The straps of a boot-worn rope clamp are adjusted at two buckles, each made of two of these pieces lying face to face in one sewn loop, so 8,000 clamps a year take 32,000. Loop and strap are both webbing, 16 mm wide and 1.2 mm thick. The strap goes up through both pieces, round the far side of the outer one and back through the inner one, and must be pinched there at pulls up to 735 N, yet slip when the pair is lifted, also when wet or icy.

Two flat rings pinch the tail between them with no moving part, so each is a plain frame, blanked from 2.5 mm 7075-T6, tumbled and anodised.

The window is 18 mm long, 2 mm more than the webbing is wide, and 10 mm across, so that the loop and both runs of the strap pass with room to thread them. Both bars are 4 mm deep, which makes the ring the same either way round.

The strap pulls on the outer ring's far bar with both its runs: 735 N in one and, at a friction of 0.2, about 390 N in the other. Over 18 mm that bends the bar at about 380 MPa, three quarters of what the alloy yields at. The sides are 3.5 mm wide. Edges are rounded 0.4 mm, because the webbing runs over them under load.

The model, in CadQuery:

```python
"""Buckle ring."""

import cadquery as cq

EDGE_R = 0.4
TAPE_W = 16
SLOT_L = TAPE_W + 2
RING_T = 2.5
RING_RIM = 3.5
BAR = 4
BAR_PITCH = 14

slot = (
    cq.Workplane("XY")
    .box(BAR_PITCH - BAR, SLOT_L, RING_T)
    .edges("|Z")
    .fillet(RING_T / 2)
)

ring = (
    cq.Workplane("XY")
    .box(BAR_PITCH + BAR, SLOT_L + 2 * RING_RIM, RING_T)
    .edges("|Z")
    .fillet(RING_RIM)
    .cut(slot)
    .faces("<Z or >Z")
    .edges()
    .fillet(EDGE_R)
)

result = ring
```
